Turning this piece with 2.8 N·m closes a cable clamp in a breaker. It works in a steel frame tapped M5 x 0.8 through 4 mm, and pushes on a small pressure plate, which must stay attached yet not turn with it. Measured from the plate's near face, the frame's thread travels between 0.2 and 13 mm. The plate is 1.2 mm thick, with a 2.6 mm hole that opens to 3.8 mm on the far side, where nothing may stand proud. A case wall 20.1 mm from the plate has a 7.6 mm hole for the screwdriver; the piece must not fall out through it, even with the clamp fully open. The pocket behind that wall is 9.4 mm wide. The supply must cover 6,000,000 a year, and the piece must not rust indoors.

2.8 N·m on an M5 thread pushes with about 2.8/(0.2 × 0.005) = 2.8 kN. Over the 12.7 mm² thread root that is 220 MPa in compression. A headed blank of C10C with a rolled thread, case hardened and zinc plated, suits the load and the quantity.

The head is 8.4 mm across, larger than the 7.6 mm driver hole and smaller than the pocket, so the wall traps it. Its rounded edge centres in the hole and keeps the cross recess in line with the screwdriver. That puts the head's underside 17.5 mm from the plate. The thread runs to 16.3 mm, beyond the frame's travel, and the short neck stays at the 4.5 mm rolling diameter.

At the tip, a 2.4 mm pip passes through the plate and is spread to 3.3 mm inside its countersink, 0.1 mm below the surface. The pip is left soft for this. The plate hangs on it loosely, while the flat shoulder takes the thrust.

The model, in OpenSCAD:

```openscad
// Terminal screw.

$fn = 96;

PLAY = 0.1;
SCREW_D = 5;
SCREW_PITCH = 0.8;
SCREW_L = 17.5;
HEAD_D = 8.4;
HEAD_H = 3;
RECESS = 2.2;
NECK_D = 4.5;
THREAD_L = SCREW_L - 1.5 * SCREW_PITCH;
HEAD_R = 1.5;
PAD_T = 1.2;
PIP_D = 2.4;
CROSS = [
    for (a = [0, 90, 180, 270], p = [[2.5, -0.5], [2.5, 0.5], [1.1, 0.5], [0.5, 1.1]])
        [p[0] * cos(a) - p[1] * sin(a), p[0] * sin(a) + p[1] * cos(a)]
];

EDGE_R = 0.2;  // under the head
eps = 0.01;

// Points of a quarter arc or less, from angle a0 to a1.
function arc(x, y, radius, a0, a1, steps = 24) =
    [for (i = [0:steps]) let (a = a0 + (a1 - a0) * i / steps)
        [x + radius * cos(a), y + radius * sin(a)]];

// The screw's tip, as spread in the pressure plate.
pip_section = [
    [0, PLAY - PAD_T],
    [PIP_D / 2 + 0.45, PLAY - PAD_T],
    [PIP_D / 2, -0.65],
    [PIP_D / 2, 0]
];

r = SCREW_D / 2;
neck = NECK_D / 2;
top = SCREW_L + HEAD_H;

module screw() {
    difference() {
        rotate_extrude()
            polygon(concat(
                pip_section,
                [[r - 0.5, 0], [r, 0.5], [r, THREAD_L], [neck, THREAD_L]],
                arc(neck + EDGE_R, SCREW_L - EDGE_R, EDGE_R, 180, 90),
                arc(HEAD_D / 2 - EDGE_R, SCREW_L + EDGE_R, EDGE_R, -90, 0),
                arc(HEAD_D / 2 - HEAD_R, top - HEAD_R, HEAD_R, 0, 90),
                [[0, top]]
            ));
        translate([0, 0, top - RECESS])
            linear_extrude(RECESS + eps)
                polygon(CROSS);
    }
}

screw();
```
